Sixty a year of an end washer, please. It keeps a gear pinion on the lower end of a gearbox shaft.

The pinion's bore is 55 mm, with a keyway 16 mm wide that reaches 31.8 mm from the axis. Its tooth roots are at 96 mm diameter. The shaft ends 4 mm inside the pinion's lower face. An M20 bolt goes up into the shaft, with a locking washer of 30.7 mm outside and 21.4 mm inside diameter under its head.

The key carries the torque. The helical teeth push along the shaft with up to 2.8 kN, and the bolt is tightened to 25 kN. Washer, locking washer (3.4 mm) and bolt head (12.5 mm) together must stay within 40 mm below the pinion, just above a drip pan. Oil drips over it all.

Since the shaft stops 4 mm short, the washer bridges the bore and bends like a small plate. That sets its thickness.

It bears on the pinion at a mean radius of 31 mm and is pulled at 13 mm. Across a diameter half the load, 12.5 kN, acts on a lever of 2/π x (31 - 13) = 11.5 mm, giving 143 N m. At 10 mm thick the section modulus is (70 - 22) x 10² / 6 = 800 mm³, so the mean stress across it is about 180 MPa. At the hole's edge a plate like this sees about twice that, and drawn free-cutting bar of this size yields at about 245 MPa, so that edge gives a little at the first tightening. The whole section yields only at 245 x (70 - 22) x 10² / 4 = 294 N m, twice the 143 N m, so the washer holds. It would not bear an M20's full preload, so the 25 kN must be kept to.

The outside is 70 mm. That covers the keyway, whose corners lie on a circle of 2 x √(31.8² + 8²) = 65.6 mm, and stays well inside the tooth roots. The hole is 22 mm for the M20 bolt.

It is turned from 11SMnPb30 with both faces cut and the edges chamfered 0.5 mm, then blackened.

The model, in build123d:

```python
"""Pinion washer."""

from build123d import *

CLEARANCE = {4: 4.5, 5: 5.5, 6: 6.6, 8: 9, 10: 11, 12: 13.5, 16: 17.5, 20: 22}
EDGE = 0.5
SPACER_D = 70
END_WASHER_T = 10


def rounds(d, zs, points=((0, 0),), mode=Mode.ADD, plane=Plane.XY):
    """Cylinders square to a plane, between two heights."""
    with Locations(*[plane * Pos(x, y, sum(zs) / 2) for x, y in points]):
        Cylinder(d / 2, abs(zs[1] - zs[0]), mode=mode)


def pierce(d, zs, points=((0, 0),), plane=Plane.XY):
    rounds(d, zs, points, Mode.SUBTRACT, plane)


d = SPACER_D
bore = CLEARANCE[20]
height = END_WASHER_T
edge = EDGE

with BuildPart() as part:
    rounds(d, (0, height))
    pierce(bore, (0, height))
    chamfer(part.edges().filter_by(GeomType.CIRCLE), edge)

result = part.part
```
